Two of these hold a spray lance in the washing module of a drone, 70 mm apart along it. Each is the lower half of a clamp and also ties the module's two side plates together.

Datum: the lance's axis; y across, z up. The lance is a carbon tube, 22 mm outside. The side plates' inner faces are at y ±32, each with two 3.4 mm holes at z -15 and -6. A cap closes over the tube from above, its underside at z 0.5, with 4.5 mm holes at y ±16 for M4 screws. An electronics box hangs below, its top at z -20.3.

The lance with its nozzles weighs about 0.7 kg, centred 0.5 m ahead of the front clamp. At 2 g that is 7 N m, so a clamp sees up to about 110 N. The jet also pushes the tube back with 29 N. The room is wet. 200 a year.

One block can do both jobs, clamp and cross-tie, so I mill it from 12 mm 6061 plate. Outline and tube seat come from one set-up, and only the threads in the edges need a jig.

It spans the full 64 mm between the plates. Two M3 threads, 7 mm deep, in each end keep it from tilting between them, and the module's sides stay square. The underside stops at z -20, just clear of the box, and leaves 9 mm of metal under the tube. For 110 N that is far more than strength asks, but the height is needed for the two rows of screws.

The tube lies in a 22 mm half-round seat. The upper face stops at z -0.5, so 1 mm stays open under the cap and the two M4 screws really squeeze the tube. That grip holds it against the 29 N of recoil without a hole in the carbon. Anodising handles the wet.

The model, in build123d:

```python
"""Tube saddle."""

from math import atan2, tan
from build123d import *

SIDES = (-1, 1)  # left, right
CUT = Mode.SUBTRACT
CHEEK_Y = 35
PLATE_T = 3
SADDLE_T = 12
SADDLE_LOW = -20
CLAMP_SCREW_Y = 16
LANCE_D = 22
X_AXIS = Vector(1, 0, 0)
Y_AXIS = Vector(0, 1, 0)
SIDE = Plane(origin=(0, 0, 0), x_dir=X_AXIS, z_dir=-Y_AXIS)  # sketches in x and z; the normal points to the left


def facing(point, up, x=None):
    return Location(Plane(origin=point, z_dir=up, x_dir=x))


def outline(points, r=0.0, grow=0.0):
    """A polygon in the xy plane, grown by that much, with rounded corners; a point may bring its own radius."""
    ring = lambda items: zip((items[-1], *items), items, (*items[1:], items[0]))
    points = list(points) if sum(a[0] * b[1] - b[0] * a[1] for _, a, b in ring(points)) > 0 else list(points)[::-1]
    corners, edges, ends = [], [], []
    for before, here, after in ring(points):
        m, n = (Vector(q[1] - p[1], p[0] - q[0]).normalized() for p, q in ((before, here), (here, after)))
        half = atan2(abs(m.cross(n).Z), m.dot(n)) / 2
        corners.append((Vector(here[:2]) + (m + n) * (grow / (1 + m.dot(n))), (here[2] if len(here) > 2 else r) * tan(half), half))
    for (a, run_a, _), (p, run, half), (b, run_b, _) in ring(corners):
        run *= min(1, *(0.999 * (q - p).length / (run + other + 1e-9) for q, other in ((a, run_a), (b, run_b))))
        start, end = (p + (q - p).normalized() * run for q in (a, b))
        if run > 1e-4:
            edges.append(Edge.make_three_point_arc(start, p + (start + end - p * 2).normalized() * (run * tan(half / 2)), end))
        ends.append((start, end) if run > 1e-4 else (p, p))
    edges += [Edge.make_line(a[1], b[0]) for _, a, b in ring(ends)]
    return Face(Wire(edges))


def disc(d, x=0.0, y=0.0):
    return Face(Wire.make_circle(d / 2, Plane((x, y, 0))))


def both(half):
    """The right half of a symmetric outline, completed."""
    return [*half, *((-p[0], *p[1:]) for p in half[::-1] if p[0])]


def prism(face, low, high, at=Plane.XY, mode=Mode.ADD):
    """The sketch, laid in that plane or place (or in each of a list) and extruded from low to high along its normal."""
    faces = [f if f.normal_at().Z > 0 else -f for f in (face if isinstance(face, list) else [face])]
    return extrude([place * Pos(0, 0, low) * f for place in places(at) for f in faces], high - low, clean=False, mode=mode)


def places(at):
    return [p.location if isinstance(p, Plane) else p for p in (at if isinstance(at, list) else [at])]


def turned(profile, at=Plane.XY, mode=Mode.ADD):
    """A sketch of (radius, z) points, revolved about that place's z."""
    solid = revolve(SIDE.location * outline(profile), Axis.Z, clean=False, mode=Mode.PRIVATE)
    return add([place * solid for place in places(at)], clean=False, mode=mode)


def on_side(u, w, y, side):
    """A place on either side of the body or module, looking out."""
    return facing((u, side * y, w), (0, side, 0), X_AXIS)


ALONG_X = facing((0, 0, 0), X_AXIS, Y_AXIS)  # sketches in y and z
PITCH = {3: 0.5, 4: 0.7, 5: 0.8}


def tapped(holes):
    """Blind threads down from their places, drilled three pitches deeper: (place, size, depth) each."""
    for d, depth in {hole[1:] for hole in holes}:
        core, end = (d - PITCH[d]) / 2, depth + 3 * PITCH[d]
        turned([(0, 1), (d / 2, 1), (d / 2, -depth), (core, -depth), (core, -end), (0, -end - 0.6 * core)],
               [h[0] for h in holes if h[1:] == (d, depth)], CUT)


PLATE_INSIDE = CHEEK_Y - PLATE_T
SADDLE_SCREWS = (-15, -6)


def saddle_face():
    return outline(both([(PLATE_INSIDE, SADDLE_LOW), (PLATE_INSIDE, -0.5)]), 1).cut(disc(LANCE_D)).face()


def saddle_holes():
    return [*((on_side(0, z, PLATE_INSIDE, s), 3, 7) for z in SADDLE_SCREWS for s in SIDES),
            *((Pos(0, s * CLAMP_SCREW_Y, -0.5), 4, 7) for s in SIDES)]


with BuildPart() as saddle:
    prism(saddle_face(), -SADDLE_T / 2, SADDLE_T / 2, ALONG_X)
    tapped(saddle_holes())

result = saddle.part
```
